- Stands upright behind a turning litter globe and steadies its hub. Rollers elsewhere carry the weight; this part must not.
- Datum: globe axis and the part's rear face; z forward, y up.
- Hub: journal 56 mm across, running between two flanges 23 mm apart. It may shift 0.4 mm sideways. It pushes sideways with up to 110 N.
- The globe is lowered in from above. A separate clamp then closes the upper half; it hinges on a 4 mm pin at x = -51, y = 0 and snaps shut on the other side.
- Socket in the base: floor at y = -194, 70.3 x 22.3 mm there, with six small crush ribs up to 44 mm high: two in front, two behind and one on each flank. The front and rear ones leave 21.96 mm between them.
- A spring catch is screwed on at y = -92 and -104. Its button, 14 mm across, is at y = -134, and its barb, 14 mm wide, at y = -182; both stick out to the rear.
- The owner pulls the part out for cleaning. 30,000 a year.

The globe drops in from above, so the bracket has only the lower half of an eye. Its radius is 28.4 mm, for 0.4 mm at the sides, but its centre lies 1.1 mm low. That leaves 1.5 mm under the journal, and the rollers keep the weight.

It is an ABS tray, 22 mm deep with walls of 3 mm, open to the front so that it draws straight out of the mould. Between the hub's flanges it has 0.5 mm each way. Ribs cross the tray below the eye.

The 110 N acts about 150 mm above the crush ribs, which makes 16.5 N m. On a section 70 mm wide that is about 3 MPa.

The foot is 69.6 mm wide and widens slightly upward, so it tightens on the flank ribs only at the end of its travel. Its depth stays 22 mm, so the ribs in front and behind squeeze it by 0.04 mm over about the last 35 mm. A knuckle at the left holds the clamp's pin, and a nose at the right takes its catch. Openings in the back wall let the button and barb through.

The model, in FreeCAD:

```python
"""Rear bracket. z = 0 is its back, and z points forward."""

from math import radians, tan
import FreeCAD as App
import Part
from FreeCAD import Vector

RIB = 2.0
DRAFT = 0.6
UP = Vector(0, 0, 1)
DOWN = Vector(0, 0, -1)
AXIS_Z = 412
JOURNAL_D = 56
JOURNAL_PLAY = 0.4
EYE_DROP = 1.1  # the bracket's half of the eye lies lower, so that the rollers alone carry the globe
BRACKET_DEEP = 22
BRACKET_HALF = 45
TONGUE_HALF = 35
SOCKET_Z = 218
TONGUE_FOOT, TONGUE_HIGH, TONGUE_TAPER = TONGUE_HALF - 0.2, 50, 0.01
CLAMP_PIN_X, CLAMP_LUG = -51, 6
RELEASE_SCREWS = [(0, -104), (0, -92)]
RELEASE_BUTTON = -134
RELEASE_BARB = -182


def peg(d, length, point, way=UP, draft=DRAFT):
    """A pin from point along way that narrows by its draft, or widens if that is negative."""
    if not draft:
        return Part.makeCylinder(d / 2, length, point, way)
    return Part.makeCone(d / 2, d / 2 - length * tan(radians(draft)), length, point, way)


def outline(points, z, inset=0.0):
    """A closed polygon at z, its sides moved in by inset. The points run counterclockwise."""
    corners = [Vector(x, y, z) for x, y in points]
    moved = []
    for i, corner in enumerate(corners):
        before = UP.cross(corner - corners[i - 1]).normalize()
        after = UP.cross(corners[(i + 1) % len(corners)] - corner).normalize()
        moved.append(corner + (before + after) * (inset / (1 + before.dot(after))))
    return Part.makePolygon(moved + moved[:1])


def prism(points, start, end):
    """A drafted prism that narrows from z = start to z = end."""
    lost = abs(end - start) * tan(radians(DRAFT))
    return Part.makeLoft([outline(points, start), outline(points, end, lost)], True, True)


def slab(x, y, length, point):
    """A block that stands centred on point, drafted like a peg."""
    corners = [(point.x + i * x / 2, point.y + j * y / 2) for i, j in ((-1, -1), (1, -1), (1, 1), (-1, 1))]
    return prism(corners, point.z, point.z + length)


def bracket_plan(inset=0.0):
    """The bracket as seen from the front, counted from the globe's axis, without its eye."""
    foot = SOCKET_Z - AXIS_Z
    half = [(TONGUE_FOOT - inset, foot + inset), (TONGUE_FOOT + TONGUE_HIGH * TONGUE_TAPER - inset, foot + TONGUE_HIGH + inset / 3),
            (BRACKET_HALF - inset, foot + 66 + inset / 3), (BRACKET_HALF - inset, -inset)]
    return half + [(-x, y) for x, y in half[::-1]]


def tray(inset=0.0, floor=0.0):
    """A drafted prism from the bracket's open front back to floor."""
    eye = peg(JOURNAL_D + 2 * (JOURNAL_PLAY + inset), BRACKET_DEEP - floor, Vector(0, -EYE_DROP, BRACKET_DEEP), DOWN, -DRAFT)
    return prism(bracket_plan(inset), BRACKET_DEEP, floor).cut(eye)


def pin_relief():
    return peg(4.3, BRACKET_DEEP, Vector(CLAMP_PIN_X, 0, 14), UP, -1)


bracket = tray().cut(tray(3, 3))
ribs = [slab(2 * BRACKET_HALF - 3, RIB + 0.3, 16, Vector(0, y, 2)) for y in (-48, -76)]
ribs.append(slab(RIB + 0.3, 46, 16, Vector(0, -53, 2)))

# knuckle of the clamp
lug_end = CLAMP_LUG + 0.3
knuckle = peg(10, BRACKET_DEEP - lug_end, Vector(CLAMP_PIN_X, 0, BRACKET_DEEP), DOWN)
web = prism([(1.5 - BRACKET_HALF, -4.5), (1.5 - BRACKET_HALF, -1), (CLAMP_PIN_X + 3, -1), (CLAMP_PIN_X, -4.5)],
            BRACKET_DEEP, lug_end)

# nose for the clamp's catch
nose = prism([(BRACKET_HALF - 1, -9), (BRACKET_HALF + 1.6, -9), (BRACKET_HALF + 1.6, -7), (BRACKET_HALF - 1, -3)],
             BRACKET_DEEP, 0)

bracket = bracket.multiFuse(ribs + [knuckle.fuse(web), nose]).removeSplitter()

bracket = bracket.cut(peg(3.9, 14, Vector(CLAMP_PIN_X, 0, 0), UP, 0)).cut(pin_relief())
for x, y in RELEASE_SCREWS:
    bracket = bracket.cut(Part.makeCylinder(1.6, 3, Vector(x, y, 0)))
bracket = bracket.cut(Part.makeCylinder(7.6, 3, Vector(0, RELEASE_BUTTON, 0)))
bracket = bracket.cut(Part.makeBox(16, 9, 3, Vector(-8, RELEASE_BARB - 3.5 - 4.5, 0)))

result = bracket.removeSplitter()
Part.show(result)
```
